On each drive board of a robot arm, a small coax connector must be held next to the power and data plug, so that a technician can reach both from one side. The board has no space for it beside the socket. That socket is 13 mm wide, 6 mm deep and 5 mm high. The coax jack is a cylinder 4 mm across and 9 mm long, with a 1.8 mm cable at its rear; its axis runs in the plugging direction, 8 mm above the board and 1.7 mm to one side of the socket's middle, and its mouth is 0.5 mm behind the socket's front face. Pushing the coax plug home must not shift the jack. There are seven in each arm, so 700 a year.

With no board space left, the socket itself becomes the base. A bridge 1.2 mm thick lies on it, and two side walls reach 1.2 mm down its flanks with 0.2 mm of play on each side. That locates the part, and glue holds it.

On top is a trough 4.4 mm wide and open upward, into which the jack is laid with its cable attached. Behind the jack stands a 1.2 mm end wall, which takes the push of plugging. A 2.2 mm slot in that wall lets the cable drop in, so nothing has to be threaded. The trough is open in front, so the jack is glued in too: only the glue holds it when the coax plug is pulled off.

The jack is longer than the socket is deep, so the trough overhangs the socket's rear by 4.7 mm. Walls this thin, with an overhang and an open trough, come straight from powder-printed PA12. Many fit in one build, so 700 a year needs no mould.

The play is sized for this process, which holds about 0.3 mm either way. A 4.1 mm trough could come out at 3.8 mm and not take the 4 mm jack, and 13.2 mm between the side walls could come out at 12.9 mm and not go over the 13 mm socket. With 4.4 mm and 13.4 mm, the tightest print still leaves 4.1 mm and 13.1 mm; the glue fills what play is left. The trough's floor lies 6 mm above the board, so the jack that rests on it has its axis at 8 mm in spite of the play.

CAD program (build123d, mm):

```python
"""Coax saddle. Straddles the inlet socket of a drive board, and cradles the rear jack of the joint's coax against an end wall."""

from collections import namedtuple
from build123d import *

def named(**sizes):
    """Sizes that belong together."""
    return namedtuple("Sizes", sizes)(**sizes)


PRINT_PLAY = 0.4
Socket = namedtuple("Socket", "name ways width depth height plug")  # plug: how far that stands out
BUS_SOCKET = Socket("Bus", "2 x 15 A and 4 signal contacts", 13, 6, 5, 4)
COAX_JACK = named(d=4, length=9, x=1.1, y=5.9)  # x and y are its place in another holder, and are not used here
REAR_JACK = named(x=-13.5, y=-1.7, z=8)  # lies on the inlet socket of a drive board; from the back of that socket's plug
COAX = 1.8

socket, (x, y, z), (d, length), wall, play = BUS_SOCKET, REAR_JACK, COAX_JACK[:2], 1.2, PRINT_PLAY / 2  # play: on each side
with BuildPart() as saddle:
    with BuildSketch(Plane.YZ.offset(-socket.plug - socket.depth)):
        with Locations((0, socket.height)):
            Rectangle(socket.width + 2 * (wall + play), 2 * wall)
            Rectangle(socket.width + 2 * play, 2 * wall, align=(Align.CENTER, Align.MAX), mode=Mode.SUBTRACT)
    extrude(amount=x + length + socket.plug + socket.depth)
    with Locations((x - wall, y, socket.height)):
        Box(length + wall, d + 2 * (wall + play), z + wall - socket.height, align=(Align.MIN, Align.CENTER, Align.MIN))
    for start, width, low in ((x, d + 2 * play, z + play), (x - wall, COAX + PRINT_PLAY, z)):  # the jack rests on the trough's floor, its axis at z
        with BuildSketch(Plane.YZ.offset(start)):
            SlotCenterPoint((y, z + d), (y, low), width)
        extrude(amount=length, mode=Mode.SUBTRACT)

result = saddle.part
```
